Needed 100,000 times a year, this part closes the underside of a 23.2 x 12 mm micro servo, covers its circuit board and takes the heads of the four screws that clamp the whole case. Measured down from the joint, with x from the body's middle toward the lead: a 10 mm motor at x = -6.3 ends at 1.1, the board (x = -8.1 to 10.2, 9.6 wide, bare along its long edges, cut away 1.95 mm round the two screws at the lead's end) lies at 2.3 to 3.1 with solder tails to 3.9 and may sit 0.3 mm high or low, and the cover may be 6.6 mm deep. The screws are 1.2 mm with heads 2.3 x 1.1 mm at x = ±10.2, y = ±4.6, the case above has rebates 8.1 mm long about x = 1, 0.8 mm deep, with outer faces at y = ±5.6, and three 1.1 mm wires side by side leave at the joint under a 3.4 mm wide finger that reaches down 1.4 mm.

The cover is a tray moulded in PA6-GF30, 6.6 mm deep, with 0.85 mm walls and a 0.9 mm floor. The mould parts at the rim, and a plain core forms the inside.

Each corner has a recess 2.6 mm square and 1.3 deep, so the 1.1 mm heads sit 0.2 below the surface. Behind them, 3 mm columns round the screws carry the clamping force to the joint; at the motor's end their last 1.3 mm is open toward the motor. The motor's end gets a round relief to 1.3 mm below the joint, 0.2 clear.

The board must not be bent when the screws are driven. Four short ribs therefore stop 0.3 mm under its edges: they catch it if it comes loose, but don't press on it in normal build.

Two tongues, 8 mm long and 0.6 high, enter the rebates with 0.05 mm a side and locate the cover. The notch for the lead is 3.5 wide and 2.3 deep; with the finger in it, 0.9 mm remains for the 1.1 mm wires, which holds them.

CAD program (CadQuery, mm):

```python
"""Bottom cover. Here z runs up from its underside, and the joint is at z = 6.6."""

import math
import cadquery as cq

LENGTH = 23.2
WIDTH = 12
CORNER_R = 0.8
SMALL_R = 0.2
SEAM_BREAK = 0.1
DRAFT = 0.6
LOWER_SEAM = 6.6
RECESS, RECESS_DEEP, RECESS_R = 2.6, 1.3, 1
NOTCH_WIDE, NOTCH_DEEP = 3.5, 2.3
WALL = 0.8
BASE_WALL = 0.85
FLOOR = 0.9
ROOM_R = WIDTH / 2 - WALL
FIT = 0.05
SNUG = 0.02
LEAD_IN = 0.3
LIP_HIGH = 0.6
TONGUE_X, TONGUE_LONG, TONGUE_THICK = 1, 8, 0.4
SCREW_X = 10.2
SCREW_Y = 4.6
SCREW_HOLE = 1.4
SCREW_BOSS = 3
RIB_X, RIB_REACH, RIB_GAP = (-4, 6.6), 0.8, 0.3  # under the board's bare margins and clear of them, so that the cover never bends it

FINE, COARSE = 0.2, 0.3  # modules
MOTOR_PINION, WHEEL_A = FINE * 10, FINE * 49  # pitch diameters
PINION_C, OUTPUT_GEAR = COARSE * 10, COARSE * 30
OUTPUT_X = 5.6
MIDDLE_X = OUTPUT_X - (PINION_C + OUTPUT_GEAR) / 2
MOTOR_X = MIDDLE_X - (MOTOR_PINION + WHEEL_A) / 2
MOTOR_AT = (MOTOR_X, 0)
GEAR_ROOM = 0.2
BREAK = 0.1
MOTOR_D = 10
MOTOR_LONG = 11.8
MOTOR_Z = 17.3
REAR_BOSS_HIGH = 1.2
BOARD_THICK = 0.8
BOARD_TOP = MOTOR_Z - MOTOR_LONG - REAR_BOSS_HIGH
BOARD_Z = BOARD_TOP - BOARD_THICK
UP = (True, True, False)
SCREWS = [(sx * SCREW_X, sy * SCREW_Y) for sx in (1, -1) for sy in (1, -1)]
MOTOR_SCREWS = SCREWS[2:]


def level(z):
    return cq.Workplane("XY", origin=(0, 0, z))


def edges_at(body, z):
    return body.edges().filter(lambda e: abs(e.BoundingBox().zmin - z) < 1e-3 and abs(e.BoundingBox().zmax - z) < 1e-3)


def rounded_rectangle(length, width, radius):
    return cq.Sketch().rect(length, width).vertices().fillet(radius).reset()


def screw_channel(at, z, height):
    """Beside the motor there is no space for a wall round a screw: it runs in a channel that is open to the inside."""
    x, y = -math.copysign(1, at[0]), -math.copysign(1, at[1])
    wide = SCREW_HOLE + 2 * SNUG
    return (
        level(z)
        .center(at[0] + x * SCREW_HOLE / 2, at[1] + y * SCREW_HOLE / 2)
        .slot2D(math.sqrt(2) * SCREW_HOLE + wide, wide, 45 * x * y)
        .extrude(height)
    )


ledge_z, room = RECESS_DEEP + FLOOR, (LENGTH - 2 * BASE_WALL, WIDTH - 2 * BASE_WALL)


def room_outline(inset):
    return (
        cq.Sketch()
        .rect(room[0] - 2 * inset, room[1] - 2 * inset)
        .push(SCREWS)
        .circle(SCREW_BOSS / 2 + inset, mode="s")
        .reset()
        .clean()
    )


part = (
    level(LOWER_SEAM)
    .placeSketch(rounded_rectangle(LENGTH, WIDTH, CORNER_R))
    .extrude(-LOWER_SEAM, taper=DRAFT)
    .faces(">Z")
    .edges()
    .chamfer(SEAM_BREAK)
)
part = part.cut(
    level(0)
    .rarray(LENGTH, WIDTH, 2, 2)
    .placeSketch(rounded_rectangle(2 * RECESS, 2 * RECESS, RECESS_R))
    .extrude(RECESS_DEEP)
)
outside = edges_at(part, RECESS_DEEP).filter(
    lambda e: abs(e.Center().x) > SCREW_X + RECESS_R or abs(e.Center().y) > SCREW_Y + RECESS_R
)
part = outside.add(edges_at(part, 0)).fillet(SMALL_R)

# room for the board and the motor's end, between the screw bosses
room_high = LOWER_SEAM - ledge_z
part = part.cut(
    level(ledge_z)
    .placeSketch(
        room_outline(room_high * math.tan(math.radians(DRAFT))),
        room_outline(0).moved(cq.Location(cq.Vector(0, 0, room_high))),
    )
    .loft()
)
part = (
    edges_at(part, LOWER_SEAM)
    .filter(lambda e: 0 < e.Center().x < SCREW_X and abs(e.Center().y) < SCREW_Y)
    .chamfer(LEAD_IN)
)
part = part.cut(
    level(FLOOR)
    .rect(room[0] - 2 * BREAK, room[1] - 2 * BREAK)
    .extrude(ledge_z - FLOOR)
    .cut(
        level(0)
        .rarray(LENGTH, WIDTH, 2, 2)
        .placeSketch(rounded_rectangle(2 * (RECESS + FLOOR), 2 * (RECESS + FLOOR), RECESS_R + FLOOR))
        .extrude(LOWER_SEAM)
    )
)
motor_end = MOTOR_Z - MOTOR_LONG - GEAR_ROOM
motor_room = (
    level(motor_end)
    .center(*MOTOR_AT)
    .circle(MOTOR_D / 2 + BREAK)
    .extrude(LOWER_SEAM - motor_end)
    .intersect(level(0).rect(room[0] - FIT, room[1] - FIT).extrude(2 * LOWER_SEAM))
)
for at in MOTOR_SCREWS:
    motor_room = motor_room.union(screw_channel(at, motor_end, LOWER_SEAM - motor_end))
part = part.cut(motor_room)

# ribs that back the board outside its copper and parts, and tongues that locate the cover
part = part.union(
    level(FLOOR)
    .pushPoints([(x, side * (room[1] - RIB_REACH) / 2) for x in RIB_X for side in (1, -1)])
    .box(BASE_WALL, RIB_REACH, BOARD_Z - RIB_GAP - FLOOR, centered=UP)
)
part = part.union(
    level(LOWER_SEAM)
    .pushPoints([(TONGUE_X, side * (room[1] + TONGUE_THICK) / 2) for side in (1, -1)])
    .box(TONGUE_LONG, TONGUE_THICK, LIP_HIGH, centered=UP)
)
part = (
    edges_at(part, LOWER_SEAM + LIP_HIGH)
    .filter(lambda e: abs(e.Center().y) > ROOM_R + SMALL_R)
    .chamfer(SMALL_R)
)

# the lead's notch, and the screw holes
part = part.cut(
    level(LOWER_SEAM - NOTCH_DEEP)
    .center(LENGTH / 2, 0)
    .box(4 * WALL, NOTCH_WIDE, NOTCH_DEEP, centered=UP)
)
part = part.cut(level(0).pushPoints(SCREWS).circle(SCREW_HOLE / 2).extrude(LOWER_SEAM))

result = part
```
